- Carries the pinion that drives a food machine's slide in and out.
- All places are measured along the axis from the pinion's inner face.
- Pinion: bore 10 mm, 0 to 10.8, pitch radius 14.25 mm, teeth centred at 2.4, M4 set screw at 7.8.
- Two ball bearings, bore 10 mm: 11.5 to 17.5 and 34.5 to 40.5.
- Belt pulley between them: bore 10 mm, 17.6 to 34.4, M3 set screw at 31.6.
- The shaft is pushed in through the first bearing from the pinion's end. The second is then slid on over its far end.
- Up to 90 N at the teeth, 1.3 N m, 35 rpm in both directions.
- The pinion's end gets wet with vinegar and starch.
- 200 a year.

The teeth overhang the first bearing's middle by 12.1 mm. With the 90 N and its separating part, 96 N × 12.1 mm on a 10 mm section gives only 12 MPa. The bearings' bore therefore sets the diameter, not strength.

The shaft is stainless 303, which turns well and stands the wet end. It is 41 mm long with one diameter throughout, ground to 9.99 mm so that it slides through both bearings. It needs no shoulder or clip: the pulley fills the space between the inner rings to within 0.2 mm and holds the shaft endwise.

Two flats, each 1 mm deep, lie under the set screws, at 4.8 to 10.8 mm and 26.3 to 34.3 mm. They stop the screws from slipping when the drive reverses, and keep their burrs below the diameter that must pass the bearings. Both ends have 0.5 mm chamfers.

The part in build123d (millimetres):

```python
"""Slide shaft. Its axis is z, and the pinion's inner face, from which the brief measures, lies at z = 122."""

from build123d import *

BAY = 133
FRAME_T = 5
OUTSIDE = BAY + FRAME_T
POST_L = 20
GEAR_PLATE_X = OUTSIDE + POST_L
GEAR_X = OUTSIDE + 1.6
GEAR_SCREW = 12.7
SHAFT_D = 10
SHAFT_END = GEAR_PLATE_X + FRAME_T
FLAT_R = 4
SLIDE_PINION_X = 122


def outline(*corners):
    """A polygon; a corner's third number rounds it."""
    with BuildSketch() as sketch:
        Polygon(*[c[:2] for c in corners], align=None)
        for c in corners:
            if len(c) > 2:
                fillet(sketch.vertices().sort_by_distance((*c[:2], 0))[0], c[2])
    return sketch.sketch


def turned(*steps, bore=0, ends=0.5):
    """Revolves steps (diameter, from, to) about z, with chamfers at both ends."""
    rim = [(d / 2, z) for d, z0, z1 in steps for z in (z0, z1)]
    (r0, z0), (r1, z1) = rim[0], rim[-1]
    if ends:
        rim = [(r0 - ends, z0), (r0, z0 + ends), *rim[1:-1], (r1, z1 - ends), (r1 - ends, z1)]
    lead = min(ends, 0.3) if bore else 0
    core = [(bore / 2 + lead, z1), (bore / 2, z1 - lead), (bore / 2, z0 + lead), (bore / 2 + lead, z0)] if lead else [(bore / 2, z1), (bore / 2, z0)]
    revolve(Plane.XZ * outline(*rim, *core), Axis.Z)


def flat(r, z0, z1):
    """A flat for a set screw, toward +x."""
    with Locations((r, 0, z0)):
        Box(10, 20, z1 - z0, align=(Align.MIN, Align.CENTER, Align.MIN), mode=Mode.SUBTRACT)


SLIDE_FACE = 4.8
HUB_L = 6
SLIDE_SCREW = SLIDE_FACE + HUB_L / 2
GEAR_FLAT = (GEAR_X + GEAR_SCREW - 4, GEAR_X + GEAR_SCREW + 4)
SLIDE_FLAT = (SLIDE_PINION_X + SLIDE_SCREW - 3, SLIDE_PINION_X + SLIDE_SCREW + 3)
SEAT_FIT = SHAFT_D - 0.01  # g6, to slide through the bearings

with BuildPart() as shaft:
    turned((SEAT_FIT, SLIDE_PINION_X, SHAFT_END))
    flat(FLAT_R, *GEAR_FLAT)
    flat(FLAT_R, *SLIDE_FLAT)

result = shaft.part
```
